The upright of a cart's controls is a steel tube of 45 mm diameter. It needs a foot that stands on the deck plate and can be unscrewed when the deck comes off.

Datum: the tube's axis on the deck's surface. The tube's end stays 2 mm above it. Below the deck, four M8 threads wait on a 60 mm square round the axis. The screws have round heads of 14 mm diameter and are turned with a hex key from above. A cable comes up through the deck into the tube.

A push on the controls puts up to 276 N m on the foot, in any direction. Crates are shoved against it, so keep it low and small. 200 pieces a year.

I make the foot from 8 mm S235 plate, laser-cut, and weld the tube into it. The tube enters a bore of 45.4 mm by 6 mm, which centres it for welding. That doesn't hold it upright: 0.4 mm of play over 6 mm lets it lean by over 3°, so a jig must hold the tube square to the plate until it is welded. The 2 mm left below take a weld inside the bore that doesn't stand on the deck.

The outside is 80 mm square. That covers the screw heads with 3 mm to spare, and gives a lever of 70 mm from the far edge to the pulling pair of screws. Each of them then pulls 276 / (2 x 0.07) = 2 kN.

Both screws together bend the plate at the tube's edge, over a lever of 7.3 mm: 29 N m on 80 x 8² / 6 = 853 mm³, or 34 MPa. A push toward a corner is worse. If one screw takes it all, it pulls 276 / 0.098 = 2.8 kN and bends its corner over a lever of 19.7 mm: 55 N m on 67.7 x 8² / 6 = 722 mm³, or 77 MPa. The opposite corner, on which the foot tips, bends more: the deck presses on it with the same 2.8 kN, over a lever of 32.6 mm. That makes 92 N m on the same 722 mm³, or 127 MPa, just over half of the 235 MPa at which S235 yields. So it needs no ribs, and it stays low.

The four holes are 9 mm. Between screw head and tube 13 mm stay free for the weld and the key.

CAD program (CadQuery, mm):

```python
"""Post foot."""

import cadquery as cq

SIDES = (1, -1)  # left, right
CLEAR = {3: 3.4, 4: 4.5, 5: 5.5, 6: 6.6, 8: 9, 10: 11}  # ISO 273 medium
POST_D = 45
POST_HOLE = POST_D + 0.4
FOOT, FOOT_T, FOOT_PITCH = 80, 8, 60
FOOT_HOLES = [(i * FOOT_PITCH / 2, j * FOOT_PITCH / 2) for i in SIDES for j in SIDES]

foot = (
    cq.Workplane("XY")
    .rect(FOOT, FOOT)
    .extrude(FOOT_T)
    .edges("|Z")
    .fillet(3)
    .faces(">Z")
    .workplane(origin=(0, 0, FOOT_T))
    .hole(POST_HOLE)
    .pushPoints(FOOT_HOLES)
    .hole(CLEAR[8])
)

result = foot
```
